A glue cartridge stands upright in a tube and is pressed empty by air. This piece closes the tube's lower end and bears the cartridge. z = 0 is the tube's end face, z up.

- The tube is 56 mm across outside, with an M52 x 1.5 thread inside, 10 mm deep.
- The cartridge is 49.8 mm across and its flat base stands at z = 10. Inside it is 47.6 mm across.
- An outlet adapter hangs from it, 18.5 mm across from z = 7 down to -16 and 12.6 below -19. Cartridge and adapter are lifted out upward together.
- The tube fitting under the adapter stays free for a spanner below z = -22.
- Air pressure reaches 7 bar.
- Staff unscrew it by hand for cleaning, and glue gets wiped off it.
- 240 a year.

At 7 bar the cartridge's base pushes down with 0.7 x π/4 x 47.6² = 1.25 kN, and the thread must hold it. The spigot has 5.5 mm of full M52 x 1.5 thread. Taking half of that height as metal, the shear is about 3 MPa, so there is ample strength.

A relief 3.5 mm wide behind the thread lets the shoulder seat on the tube's end. The spigot's top, at z = 10, carries the cartridge's base. A 19 mm bore passes the 18.5 mm adapter.

Outside, a 4 mm rim matches the tube's 56 mm and gives fingers a hold. Below it a cone narrows to 22 mm at z = -19, which surrounds the adapter's wide part and leaves the fitting free. Smooth slopes wipe clean.

Being round all over, it is turned from 6061: thread and spigot first, then held by the spigot for the cone. Anodising protects it.

CAD program (build123d, mm):

```python
"""Holder cone."""

from build123d import *

HOLDER_D = 56
RELIEF = 3.5
RELIEF_UNDER = 2.2
CONE_THREAD, CONE_SPIGOT, CONE_RIM, CONE_LONG, CONE_TIP, CONE_BORE = 52, 10, 4, 19, 22, 19


def turned(*points, mode=Mode.ADD):
    """Revolves an outline of (diameter, z) about z."""
    with BuildSketch(Plane.XZ) as outline:
        Polygon(*[(d / 2, z) for d, z in points], align=None)
    revolve(outline.sketch, Axis.Z, mode=mode)


root = CONE_THREAD - RELIEF_UNDER
with BuildPart() as piece:
    turned((CONE_BORE, -CONE_LONG), (CONE_TIP, -CONE_LONG), (HOLDER_D, -CONE_RIM), (HOLDER_D, 0), (root, 0), (root, RELIEF), (CONE_THREAD, RELIEF),
           (CONE_THREAD, CONE_SPIGOT - 1), (CONE_THREAD - 2, CONE_SPIGOT), (CONE_BORE, CONE_SPIGOT))

result = piece.part
```
